Electronics worn outdoors sit in a shallow printed box, and this part closes its front against rain and sweat. From the centre of the opening, which is 243 mm wide and 51 high, the flat rim reaches 28.5 mm up and down, and side walls stand 125 mm to the left and right. M3 inserts lie at ±119 mm across and ±20.5 up, and in bosses outside the rim at ±40 across and ±32.5 up. A foam strip, 2.5 mm wide and 1 thick, runs round the outer edge of the rim and must be squeezed evenly. Plugs inside come to within 7 mm of the rim's plane. The box is opened only for service, and 100 are built a year.

An even squeeze on a long, thin lid is the main problem. The plate is 249.2 × 57 mm, which leaves 0.4 mm to each side wall, and 2.5 mm thick. Four round ears carry the middle screws outside the rim, so the screws along each long edge are about 80 mm apart. Between them, two ribs, 4 mm deep, 2 thick and 222 long, stiffen the lid from behind. They stay 3 mm clear of the plugs.

A rebate 0.7 mm deep and 2.5 wide follows the edge. The 1 mm foam is squeezed by 30% in it, while the plate beside it bears on the rim, so overtightening can't crush the seal. The four screws at the lid's ends, however, pass through it inside the foam. A bare head, 5.5 mm across, would overlap its 4 mm hole by as little as 0.25 mm with the screw off centre, and rain and sweat could creep under it into the box. So each of these four has a rubber-faced washer, 8 mm across and 1.5 thick, under its head. An M3 × 8 screw then still reaches 4 mm into its insert.

The lid is a nylon powder print, in PA12 like its box. Prints of this length can stray by some tenths of a millimetre, so the M3 screws have 4 mm holes. The outside is painted.

CAD program (FreeCAD, mm):

```python
"""Rear lid. X points out of the box, Y across it and Z up. The centre of the opening, in the rim's plane, is at (24, 0, -105.5)."""

import FreeCAD as App
import Part
from FreeCAD import Vector

GASKET_W = 2.5
GASKET_SEAT = 0.7
POD_WALL = 2.5
BOX_X = (-61, 24)
BOX_Z = (-134, -77)
BOX_W = 256
BOX_WALL = 3
LID_SCREWS = [(y, z) for y in (-119, 119) for z in (-85, -126)]
LID_EARS = [(y, z) for y in (-40, 40) for z in (BOX_Z[0] - 4, BOX_Z[1] + 4)]
PRINTED_CLEARANCE = 4  # for M3, across the length of a printed lid


def rounds(d, x0, x1, at):
    return [Part.makeCylinder(d / 2, x1 - x0, Vector(x0, y, z), Vector(1, 0, 0)) for y, z in at]


def slab(x, y, z, radius=0):
    """A block between pairs of limits, with its corners rounded about X. One number is a centred width."""
    x, y, z = [size if isinstance(size, tuple) else (-size / 2, size / 2) for size in (x, y, z)]
    block = Part.makeBox(x[1] - x[0], y[1] - y[0], z[1] - z[0], Vector(x[0], y[0], z[0]))
    if radius:
        corners = [e for e in block.Edges if e.BoundBox.YLength < 0.01 and e.BoundBox.ZLength < 0.01]
        block = block.makeFillet(radius, corners)
    return block


def rear_lid_plate(x0, x1, inset=0):
    half, (bottom, top) = BOX_W / 2 - BOX_WALL - 0.4, BOX_Z
    return slab((x0, x1), 2 * (half - inset), (bottom + inset, top - inset), 3 - inset)


def gasket_rebate(lid, x):
    """Cuts the gasket's seat along the lid's outline, from the face at x outward."""
    strip = slab((x, x + GASKET_SEAT), BOX_W, (BOX_Z[0] - 5, BOX_Z[1] + 5))
    return lid.cut(strip.cut(rear_lid_plate(x, x + GASKET_SEAT, GASKET_W)))


def make_rear_lid():
    face, outside = BOX_X[1], BOX_X[1] + POD_WALL
    lid = gasket_rebate(rear_lid_plate(face, outside), face)
    ears = rounds(9, face + GASKET_SEAT, outside, LID_EARS)
    ears += rounds(7.6, face, outside, LID_EARS)
    ribs = []
    for y, z in LID_SCREWS[-2:]:  # ribs keep the gasket pressed between the screws
        ribs.append(slab((face - 4, face), 2 * y - 16, (z - 1, z + 1)))
    lid = lid.multiFuse(ears + ribs).removeSplitter()
    holes = rounds(PRINTED_CLEARANCE, face - 1, outside + 1, LID_SCREWS + LID_EARS)  # LID_SCREWS lie inside the gasket, and take rubber-faced washers
    return lid.cut(Part.makeCompound(holes)).removeSplitter()


result = make_rear_lid()
Part.show(result)
```
